Three lines run together along a welding robot: a 24 mm harness hose, a 13 mm welding cable and a 6 mm gas hose. At three places a clamp must stop them from creeping or chafing while the robot swings. Each clamp is two of these jaws, alike, closed face to face by one M5 screw that runs square to the lines and into a tapped 4 mm steel plate behind the second jaw, and the order of the lines is free. The tightest place is a hollow in a cast arm: measured from the screw's axis it is 30 mm wide to each side at the seat, opens at 45° to 35 mm, and is 40 mm deep for the whole stack. We need 1,800 jaws a year.

Acetal is smooth on a cable's jacket and doesn't mind grease. I rout the profile from 15 mm sheet, so the sheet's thickness becomes the length of grip, and drill the screw hole from the back. Tumbling then eases the edges that the lines touch.

The hose goes on one side of the screw, 17 mm out. The welding cable and gas hose go on the other, at 11.5 and 24 mm. That leaves 2.4 mm of wall beside the 5.5 mm screw hole and 4.2 mm at both ends. Each half-round is cut for a bore 0.4 mm smaller than its line, so the closed jaws grip without crushing.

A depth of 16 mm leaves 4.2 mm behind the hose. The back corners are cut off by 8 mm, because square ones would hit the sloping corners of the hollow. All grooves are centred on the joint face, so one shape serves as both halves.

CAD program (CadQuery, mm):

```python
"""Clamp jaw. Two of these close on the harness hose, the welding cable and the gas hose."""

import cadquery as cq

CLEAR = {2.5: 2.9, 3: 3.4, 4: 4.5, 5: 5.5, 6: 6.6, 8: 9, 10: 11, 12: 13.5}

HOSE_D = 24
WELD_CABLE_D = 13
GAS_HOSE_D = 6
JAW_BORES, JAW_GRIP = {HOSE_D: 17, WELD_CABLE_D: -11.5, GAS_HOSE_D: -24}, 0.4  # where each line lies from the clamp's screw, and how much its bore is tight
JAW_DEPTH = 16
JAW_WIDTH = 15

JAW_OUTLINE = [(0, -31), (JAW_DEPTH - 8, -31), (JAW_DEPTH, -23), (JAW_DEPTH, 25), (JAW_DEPTH - 8, 33), (0, 33)]

blank = (
    cq.Workplane("XY")
    .polyline(JAW_OUTLINE)
    .close()
    .extrude(JAW_WIDTH)
    .edges("|Z and (not <X)")
    .fillet(3)
)
for d, y in JAW_BORES.items():
    blank = blank.cut(cq.Workplane("XY").center(0, y).circle((d - JAW_GRIP) / 2).extrude(JAW_WIDTH))

screw_hole = cq.Workplane("YZ").center(0, JAW_WIDTH / 2).circle(CLEAR[5] / 2).extrude(JAW_DEPTH)

result = blank.cut(screw_hole)
```
